Twelve M3 socket-head screws on an 84 mm circle hold a robot's elbow reducer, and their heads stand 3 mm proud of the arm's flat underside, reaching 45 mm from the elbow axis. Design the cover that hides them and keeps them clean: it sits on that underside, a round face 112 mm across with four M3 threads, 7 mm deep, on a 100 mm circle, carries no load, is in plain view and comes off whenever the elbow is serviced. The yearly need is 1,500, with no money for a mould.

With no load and no mould, a disc turned from 6061 bar is enough. It is 110 mm across, so it stays 1 mm inside the edge of its seat, and 11 mm high.

A recess 92 mm across and 8.5 mm deep goes over the screw heads with about 1 mm to spare at the side, and leaves a 2.5 mm floor. The 9 mm wide rim round it seats on the arm and has room for four 3.4 mm clearance holes on the 100 mm circle.

M3 × 16 screws pass through the full height and grip 5 mm of thread. The visible lower edge has a 1.5 mm chamfer.

The model, in build123d:

```python
"""Elbow cap."""

import math
from build123d import *

LEAD_IN = 0.5
CLEAR = {3: 3.4, 4: 4.5, 5: 5.5, 6: 6.6, 8: 9}


def polar(radius, angle, centre=(0, 0)):
    return centre[0] + radius * math.cos(math.radians(angle)), centre[1] + radius * math.sin(math.radians(angle))


def bolt_circle(d, count, start=0, centre=(0, 0)):
    return [polar(d / 2, start + 360 * k / count, centre) for k in range(count)]


CAP_D = 110
CAP_HIGH = 11
CAP_PCD = 100
CUT = Mode.SUBTRACT


def rounds(plane, points, d, depth, mode=CUT):
    """Round holes or studs from the plane; a negative depth goes against its normal."""
    with BuildSketch(plane) as circles:
        with Locations(*points):
            Circle(d / 2)
    extrude(circles.sketch, abs(depth), dir=plane.z_dir * depth, mode=mode)


def broken(corners):
    """A turned profile of (radius, z); a third number chamfers that corner."""
    points = []
    for k, (r, z, *edge) in enumerate(corners):
        for other in (corners[k - 1], corners[(k + 1) % len(corners)]) if edge else ():
            share = edge[0] / math.dist((r, z), other[:2])
            points.append((r + (other[0] - r) * share, z + (other[1] - z) * share))
        points += [] if edge else [(r, z)]
    return points


def turned(corners, mode=Mode.ADD):
    with BuildSketch(Plane.XZ) as section:
        Polygon(*broken(corners), align=None)
    revolve(section.sketch, Axis.Z, mode=mode)


CAP_PROFILE = [(0, -CAP_HIGH), (CAP_D / 2, -CAP_HIGH, 1.5), (CAP_D / 2, 0, LEAD_IN), (CAP_PCD / 2 - 4, 0, LEAD_IN), (CAP_PCD / 2 - 4, 2.5 - CAP_HIGH), (0, 2.5 - CAP_HIGH)]

with BuildPart() as cap:
    turned(CAP_PROFILE)
    rounds(Plane.XY, bolt_circle(CAP_PCD, 4, 45), CLEAR[3], -CAP_HIGH)

result = cap.part
```
